- Closes the top of an air-handling housing in a ceiling void. A fitter unscrews it and slides it up for service while the unit hangs on its rods.
- Datum: outer face of the housing's end wall (x = 0), middle of the width (y = 0).
- The housing's rim is 600 wide and ends at x = 792.2. It carries foam tape, with spacer washers at the screws.
- M4 threads in the rim: x = 15, 268.7, 522.3 and 776 at y = ±285; also x = 15 and 776 at y = 0 and ±215.
- Two hanging bosses, 12 in diameter, come up through it at x = 115, y = ±190. M6 rods run on upward from them, and the cover must pass along these. A foam strip round the bosses seals the holes from below.
- An M4 earth stud is welded to the cover's underside at x = 60, y = 0. The lead on it lets the cover rise by 250.
- The rods carry the unit; the cover bears up to 340 Pa of suction from below, and a coiled cord of 0.6 kg.
- Indoor air, 0 to 40 °C, wiped with alcohol.
- 300 a year.

The cover has to travel straight up two rods, so I keep it a flat sheet with no flanges to catch on the rim. It is 1.2 mm DC01, cut by laser and powder-coated white. The earth stud is welded on before the coating and masked from it, so that the lug lies on bare metal. At 792 x 599 mm it weighs about 4.5 kg, which one person can lift.

It ends flush with the rim at x = 792.2 and stays 0.5 mm inside the housing's sides, so a small error in the box doesn't leave a sharp edge standing out. The corners have a radius of 2 mm.

The fourteen screw holes are 4.5 mm for M4, which leaves 0.25 mm all round. The two boss holes are 13 mm over bosses of 12, so the cover slides up without jamming when it is lifted a little askew. The suction pulls it down on its tape, so the screws needn't hold against the pressure.

CAD program (OpenSCAD, mm):

```openscad
// Top cover. The origin is the middle of the unit's footprint, on the ceiling grid:
// the end wall's outer face is at x = -605, and the cover's upper face at z = 500.

$fn = 96;

SHEET = 1.2;  // thickness of the cover
CLEAR_4 = 4.5;
LENGTH = 1210;
WIDTH = 600;
HEIGHT = 500;
END = LENGTH / 2;
SIDE = WIDTH / 2;
STEP_X = 186;
EDGE = 15;
COVER_SIDE_ROW = [EDGE - END, STEP_X - EDGE, 4];
COVER_END_ROW = [-215, 215, 3];
HANGER_TOP = [-490, 190];
BOSS_D = 12;

function pair(offset, middle = 0) = [middle - offset, middle + offset];

function row(first, last, count) =
    [for (k = [0 : count - 1]) first + (last - first) * k / (count - 1)];

// A row or grid of places
function seats(xs, ys) = [for (x = xs, y = ys) [x, y]];

HANGER_BOSSES = seats([HANGER_TOP[0]], pair(HANGER_TOP[1]));
COVER_SCREWS = concat(
    // along both sides
    seats(row(COVER_SIDE_ROW[0], COVER_SIDE_ROW[1], COVER_SIDE_ROW[2]), pair(SIDE - EDGE)),
    // across both ends
    seats([EDGE - END, STEP_X - EDGE], row(COVER_END_ROW[0], COVER_END_ROW[1], COVER_END_ROW[2]))
);

// A rectangle between limits, with rounded corners
module window(us, vs, radius) {
    offset(r = radius)
        offset(delta = -radius)
            translate([us[0], vs[0]])
                square([us[1] - us[0], vs[1] - vs[0]]);
}

module holes(places, d) {
    for (place = places)
        translate(place)
            circle(d = d);
}

module cover() {
    translate([0, 0, HEIGHT - SHEET])
        linear_extrude(height = SHEET)
            difference() {
                window([-END, STEP_X + SHEET], pair(SIDE - 0.5), 2);
                holes(COVER_SCREWS, CLEAR_4);
                holes(HANGER_BOSSES, BOSS_D + 1);
            }
}

cover();
```
